Two of these fold flat on top of a frame rack and rise to meet in one gloved hand. Take the pivot axis as x = 0, x toward the grip when folded, y rearward from the handle's middle, z up; all in mm.

The handle turns on two 2 mm pins along y. Each pin is held in a rim whose inner face is at y ±50 and an island whose outer face is at y ±38. The islands end at x 38, and screw bosses begin at x 63, y ±20 to ±38. Folded, the grip rests on strips at z −4, and nothing may rise above z 4.5. The second handle's axis is at x −41.

Raised, each handle takes 85 N along its legs. With the grip held level, the rack should hang about 3° low at the rear. Cleanroom use, washed often. 2,000 a year.

Between the strips at z −4 and the ceiling at 4.5 there is room for 8 mm plate, so I profile the handle from 6063-T6 and anodise it.

It is a U, 99 mm wide, with 8.5 mm legs. That leaves 0.5 mm to each rim and 3 mm to each island. The legs end in a 4 mm radius about the pivot so that they turn freely, and the bore is 2.1 mm for play on the pin.

The grip's outer edge is 56.5 mm from the axis at its middle. It slants 3°, with the rear end farther out, so a level grip leaves the rack's rear low. Four finger scallops of 12 mm radius, 21 mm apart, face the pivot.

At a scallop the grip is 7 mm deep. With 85 N at mid-span, 85 × 90.5 / 4 = 1,920 N·mm gives about 30 MPa, far below yield. Its edges are rounded 1 mm for gloves.

CAD program (build123d, mm):

```python
"""Handle."""

from build123d import *

HANDLE_W, HANDLE_T, HANDLE_REACH, HANDLE_R, HANDLE_EDGE_R = 99, 8, 56.5, 8, 1
LEG_W, GRIP_W, GRIP_SLANT = 8.5, 7, 3
FINGERS, FINGER_PITCH, FINGER_R, FINGER_BLEND = 4, 21, 12, 5
PIVOT_BORE = 2.1


def handle_outline():
    """A handle seen from above: pivot axis at x = 0, grip toward +x."""
    grip = Location((HANDLE_REACH, 0), -GRIP_SLANT)
    behind, ahead = (Align.MAX, Align.CENTER), (Align.MIN, Align.CENTER)
    with BuildSketch(mode=Mode.PRIVATE) as window:
        with Locations(grip * Pos(-GRIP_W - FINGER_R, 0)):
            Rectangle(HANDLE_REACH, HANDLE_W, align=behind)
            with GridLocations(0, FINGER_PITCH, 1, FINGERS):
                Circle(FINGER_R)
        Rectangle(2 * HANDLE_REACH, HANDLE_W - 2 * LEG_W, mode=Mode.INTERSECT)
        fillet(window.vertices().filter_by(lambda v: v.X > 0), FINGER_BLEND)
    with BuildSketch(mode=Mode.PRIVATE) as outline:
        with Locations((-HANDLE_T / 2, 0)):
            Rectangle(2 * HANDLE_REACH, HANDLE_W, align=ahead)
        with Locations(grip):
            Rectangle(2 * HANDLE_REACH, 2 * HANDLE_W, align=ahead, mode=Mode.SUBTRACT)
        fillet(outline.vertices().filter_by(lambda v: v.X > 0), HANDLE_R)
        add(window.sketch, mode=Mode.SUBTRACT)
    return outline.sketch


outline = handle_outline()
with BuildPart() as handle:
    extrude(outline, amount=HANDLE_T / 2, both=True)
    rims = handle.faces().filter_by(Plane.XY).edges()
    fillet(rims.filter_by(lambda e: e.center().X > 0), HANDLE_EDGE_R)
    with BuildSketch(Plane.XZ):  # the legs end round about the pivot
        with Locations((HANDLE_REACH, 0)):
            SlotCenterToCenter(2 * HANDLE_REACH, HANDLE_T)
    extrude(amount=HANDLE_W, both=True, mode=Mode.INTERSECT)
    with Locations(Plane.XZ):
        Hole(PIVOT_BORE / 2)

result = handle.part
```
